A flat signal cable winds and unwinds in a well on the underside of a swivel drive's housing. This cover shuts the well. Datum: the housing's underside, which is also its mounting face.

- Recess: 56.6 × 44.6 mm, corner radius 6.3 mm, 2.7 mm deep.
- Threads in its floor: M3 at (±23, ±16) mm from the recess's centre.
- A rotor turns 0.3 mm beyond the recess's floor; the cover must not touch it.
- Neither cover nor screws may reach the mounting face, or the drive would rock on the machine.
- It carries no load but keeps out dirt and fingers during handling, and comes off for cable repairs.
- 1,200 a year.

A flat plate does the job, so it is laser-cut from 5052 sheet, then drilled and countersunk, tumbled and anodised.

Thickness is squeezed from two sides. The plate must stay behind the mounting face, yet hold a countersunk M3 head. Sheet of 2.28 mm in the 2.7 mm recess leaves 0.42 mm. The countersinks are 6.75 mm across and about 1.6 mm deep, which leaves 0.7 mm of straight hole under each head.

The outline is 56 × 44 mm with 6 mm corners, 0.3 mm smaller than the recess all round, so a laser-cut edge drops in without fitting. The plate lies flat on the recess's floor and so keeps its 0.3 mm from the rotor.

The model, in build123d:

```python
"""Bottom cover: origin in the middle of its outer, countersunk face, 0.42 mm behind the housing's underside; +z into the housing."""

from build123d import *

COVER = (56, 44)
COVER_R = 6
COVER_T = 2.28
COVER_SCREWS = [(x, y) for x in (-23, 23) for y in (-16, 16)]
COVER_HOLE = 3.6
COVER_SINK_D = 6.75
UP = (0, 0, 1)


def half_section(outline):
    """The half section of a round piece from its (diameter, z) corners."""
    with BuildSketch(Plane.XZ) as section:
        Polygon(*[(d / 2, z) for d, z in outline], align=None)
    return section.sketch


def holes(places, way, steps):
    """Cuts a stepped hole, given as (diameter, depth) corners, from each place along way."""
    outline = [(0, 0), *steps] + [(0, steps[-1][1])] * (steps[-1][0] > 0)
    with BuildPart(mode=Mode.PRIVATE) as cutter:
        revolve(half_section(outline), Axis.Z)
    add([Plane(place, z_dir=way).location * cutter.part for place in places], mode=Mode.SUBTRACT)


def level(points, z):
    return [(x, y, z) for x, y in points]


def plain(d, depth, start=0):
    return [(d, start), (d, depth)]


with BuildPart() as cover:
    with BuildSketch():
        RectangleRounded(*COVER, COVER_R)
    extrude(amount=COVER_T)
    holes(level(COVER_SCREWS, 0), UP, [(COVER_SINK_D, 0), *plain(COVER_HOLE, COVER_T, (COVER_SINK_D - COVER_HOLE) / 2)])

result = cover.part
```
